This head is the turning half of a prosthetic leg's turntable and carries the socket's coupling. Datum is the centre of that coupling's dome, a 50 mm sphere on which a cup of 16 mm radius tilts 7°. A steel pyramid screws in from above with an M16 x 0.75 thread; its 24 mm flange seats 19 mm up, its end is at 12.4 mm, and a 3 x 8 mm key pin stands beside it at 12 mm radius, its top at 21 mm. Below, the head turns in a 40 mm chamber between bronze washers, at 3 and 10.5 mm up, bored 33.5 mm. The ring above them has the same bore and ends at 16.5 mm. A 4.98 mm locking pin, 12 mm long, slides radially 6.75 mm up, on the side opposite the key pin, with its 15.3 mm spring behind it. Loads: 120 N m of bending, 1000 N, 35 N m of twist. 3,000 a year.

Everything but the cross bore and the key pin's hole is round about one axis, so the head is turned from 7075 and hard-anodised for its sliding faces. The flange is 7.5 mm thick and 39.94 mm across, guided by the chamber. The 33 mm neck clears the ring by 0.25 mm and runs up into the dome, so no separate dome is stacked on top. The neck's root is the critical section. A round groove of 2 mm radius replaces a sharp corner there and runs out just at the washer's bore, so it costs no bearing face. With 29.5 mm outside and the 16 mm threaded hole inside, 120 N m gives 52 MPa before the notch's effect. The pyramid's flange sits in a recess and is keyed by its pin. The locking pin's 5 mm bore runs 4 mm past the axis, which makes room for the long spring.

The model, in CadQuery:

```python
"""Rotator head."""

import math
import cadquery as cq

ROTATOR_BALL = 33
DOME_R = 25
DOME_FLAT_R = 11.5
POST_D = 16
POST_FLANGE_D = 24
POST_SEAT = 19
POST_FLOOR = 10.1
KEY_PIN_L = 8
KEY_PIN_HOLE = 3.1
KEY_PIN_ANGLE = 45
POST_PIN = (12, 21)


def on_dome(r):
    return math.sqrt(DOME_R ** 2 - r ** 2)


NECK_Z = on_dome(DOME_FLAT_R)
ROTATOR_BUTTON_ANGLE = -135
CHAMBER_Z = 35.5
FLANGE_D = 40
FLANGE_T = 7.5
HEAD_NECK_D = 33
THRUST_T = 0.5
RING_Z = CHAMBER_Z + FLANGE_T + 2 * THRUST_T
THRUST_BORE = HEAD_NECK_D + 0.5
HEAD_RELIEF_R = 2  # a round groove in the neck's root runs out into the flange at the washer's bore
LOCK_D = 5
LOCK_FLOOR = -4
LOCK_Z = (CHAMBER_Z + RING_Z) / 2
HEAD_RELIEF_Z = LOCK_Z - ROTATOR_BALL + FLANGE_T / 2 + HEAD_RELIEF_R


def polar(r, angle):
    return r * math.cos(math.radians(angle)), r * math.sin(math.radians(angle))


def drill(at, way, d, depth):
    """The tool for a hole from at along way, with the drill's point at its end."""
    at, way = cq.Vector(*at), cq.Vector(*way)
    body = cq.Solid.makeCylinder(d / 2, depth, at, way)
    tip = cq.Solid.makeCone(d / 2, 0, 0.3 * d, at + way * depth, way)
    return cq.Workplane(obj=body).union(cq.Workplane(obj=tip))


def rotator_head_blank():
    r, neck = FLANGE_D / 2 - 0.03, HEAD_NECK_D / 2
    low = LOCK_Z - ROTATOR_BALL - FLANGE_T / 2
    mid = (DOME_FLAT_R + neck) / 2
    relief = math.sqrt(HEAD_RELIEF_R ** 2 - (THRUST_BORE / 2 - neck) ** 2)
    return (
        cq.Workplane("XZ")
        .moveTo(0, NECK_Z)
        .lineTo(DOME_FLAT_R, NECK_Z)
        .threePointArc((mid, on_dome(mid)), (neck, on_dome(neck)))
        .lineTo(neck, HEAD_RELIEF_Z + relief)
        .threePointArc((THRUST_BORE / 2 - HEAD_RELIEF_R, HEAD_RELIEF_Z), (neck, HEAD_RELIEF_Z - relief))
        .lineTo(neck, low + FLANGE_T)
        .lineTo(r, low + FLANGE_T)
        .lineTo(r, low + 0.4)
        .lineTo(r - 0.4, low)
        .lineTo(0, low)
        .close()
        .revolve(360, (0, 0, 0), (0, 1, 0))
    )


part = rotator_head_blank()

pin_r, pin_top = POST_PIN
part = part.cut(drill((*polar(pin_r, KEY_PIN_ANGLE), pin_top + 2), (0, 0, -1), KEY_PIN_HOLE, KEY_PIN_L + 2))
for d, floor in ((POST_FLANGE_D + 0.1, POST_SEAT), (POST_D, POST_FLOOR)):
    part = part.cut(cq.Workplane("XY", origin=(0, 0, floor)).circle(d / 2).extrude(DOME_R))

x, y = polar(1, ROTATOR_BUTTON_ANGLE)
result = part.cut(
    drill(
        (x * FLANGE_D / 2, y * FLANGE_D / 2, LOCK_Z - ROTATOR_BALL),
        (-x, -y, 0),
        LOCK_D,
        FLANGE_D / 2 - LOCK_FLOOR,
    )
)
```
